- Job: anchor a solar module clamp under the lips of an aluminium rail, and bond to the rail through its anodising.
- Datum: the bolt's axis (z) and a plane z = 0, 3.5 mm below the lips' undersides when tight; x runs across the rail.
- Rail: slot 24 wide, room under the lips 34.5 wide. The part drops through the slot, turns 90 degrees clockwise and must stop there.
- Bolt: M8 x 1.25 from above, pulling up to 8 kN, with about 8 N m of thread torque. At least 8 mm of thread engaged.
- Plastic holder above: a sleeve of 13.5 bore from z = 3.5, chamfered 0.45 inside its foot, with 6.4 wide notches facing ±x up to z = 11.6; its roof is at z = 12.5. Two leg sills on ±y, 3.2 wide, have their tops at z = 1.9 and inner faces 9.2 from the axis. They must snap on from above and hold.
- At most 25 g; outdoors, 25 years.
- 500,000 a year; moulds without side slides.

Each lip's 4 kN acts at least 9.5 mm from the thread's pull. A plain 3.5 mm plate would see 38 N m or more on 19.4 mm³, or at least 1,950 MPa, beside the bore. A solid block 11 mm high would weigh about 45 g. So the plate stays 3.5 mm thick, with a 13 mm collar to z = 11 for 10.7 mm of thread, and two gussets that run out along x through the sleeve's notches.

Metal injection moulding in 17-4PH forms this in one piece; it is then tapped and aged to yield at about 1,000 MPa. I estimate 905 MPa at the bore and 1,020 MPa at a point on each gusset's toe, to be tested.

At 17.5 mm wide it passes the slot; at 34 mm long it spans the room. Two corners swept to 17 mm radius clear the walls, and the other two, square but for a 2 mm radius, stop on them.

Four rings, 0.4 mm high with crests 0.15 mm wide, cut into the lips. Ramped lugs reach 10 mm from the axis, so each sill catches by 0.8 mm.

CAD program (CadQuery, mm):

```python
"""Channel nut."""

import math

import cadquery as cq

THREAD = 8
NUT_L, NUT_W, NUT_T, NUT_R = 34, 17.5, 3.5, 2
GUSSET_L, GUSSET_W = 23, 4
RING_X, RING_Y, RING_D, RING_H, RING_LAND = 13.7, 4.3, 3, 0.4, 0.15
COLLAR_D, COLLAR_TOP = 13, 11
CREST_L, CREST_W, CREST_Z = 12, 3, 8  # top of the gussets
GUSSET_FILLET, FOOT_FILLET = 1.2, 0.8
MOUTH = 0.3  # the thread's countersink
LUG_W, LUG_Y, LUG_Z, LEAD_IN = 2.5, 10, 2, 30
DRAFT = 1
bore = THREAD

# collar for the thread
nut = (
    cq.Workplane("XY", origin=(0, 0, NUT_T))
    .circle(COLLAR_D / 2)
    .extrude(COLLAR_TOP - NUT_T, taper=DRAFT)
)

# two gussets brace it along the nut
gussets = (
    cq.Workplane("XY", origin=(0, 0, NUT_T))
    .slot2D(GUSSET_L, GUSSET_W)
    .workplane(offset=CREST_Z - NUT_T)
    .slot2D(CREST_L, CREST_W)
    .loft(ruled=True)
)
# the edges where the gussets run into the collar
joints = cq.selectors.BoxSelector(
    (-COLLAR_D / 2 - 0.5, -GUSSET_W, NUT_T + 0.5),
    (COLLAR_D / 2 + 0.5, GUSSET_W, CREST_Z),
)
nut = nut.union(gussets).edges(joints).fillet(GUSSET_FILLET)

# two opposite corners are swept round to turn in under the lips; the other two stop on the rail's walls
x, y = NUT_L / 2, NUT_W / 2
sweep = math.asin(y / x)
arc_x, arc_y = x * math.cos(sweep / 2), x * math.sin(sweep / 2)
plate = (
    cq.Workplane("XY")
    .moveTo(x, 0)
    .lineTo(x, y)
    .lineTo(-x * math.cos(sweep), y)
    .threePointArc((-arc_x, arc_y), (-x, 0))
    .lineTo(-x, -y)
    .lineTo(x * math.cos(sweep), -y)
    .threePointArc((arc_x, -arc_y), (x, 0))
    .close()
    .extrude(NUT_T)
    .edges("|Z and (>Y or <Y)")
    .fillet(NUT_R)
)
foot = cq.selectors.BoxSelector(
    (-GUSSET_L / 2 - 0.5, -COLLAR_D / 2 - 0.5, NUT_T - 0.1),
    (GUSSET_L / 2 + 0.5, COLLAR_D / 2 + 0.5, NUT_T + 0.1),
)
nut = nut.union(plate).edges(foot).fillet(FOOT_FILLET)

# bonding rings, which bite into the rail's lips
ring = cq.Solid.makeCone(RING_D / 2, RING_D / 2 - RING_H, RING_H)
pit = cq.Solid.makeCone(RING_H / 2, RING_D / 2 - RING_H - RING_LAND, 2 * RING_H)
rings = (
    cq.Workplane("XY", origin=(0, 0, NUT_T))
    .rarray(2 * RING_X, 2 * RING_Y, 2, 2)
    .eachpoint(lambda loc: ring.moved(loc))
)
pits = (
    cq.Workplane("XY", origin=(0, 0, NUT_T - RING_H))
    .rarray(2 * RING_X, 2 * RING_Y, 2, 2)
    .eachpoint(lambda loc: pit.moved(loc))
)
nut = nut.union(rings).cut(pits)

# ramped lugs for the retainer's legs
lug_top = LUG_Y - (NUT_T - LUG_Z) * math.tan(math.radians(LEAD_IN))
lugs = (
    cq.Workplane("YZ")
    .polyline([(-LUG_Y, LUG_Z), (LUG_Y, LUG_Z), (lug_top, NUT_T), (-lug_top, NUT_T)])
    .close()
    .extrude(LUG_W / 2, both=True)
)
nut = nut.union(lugs)

nut = nut.faces(">Z").workplane(origin=(0, 0, COLLAR_TOP)).cskHole(bore, THREAD + 2 * MOUTH, 90)

result = nut
```
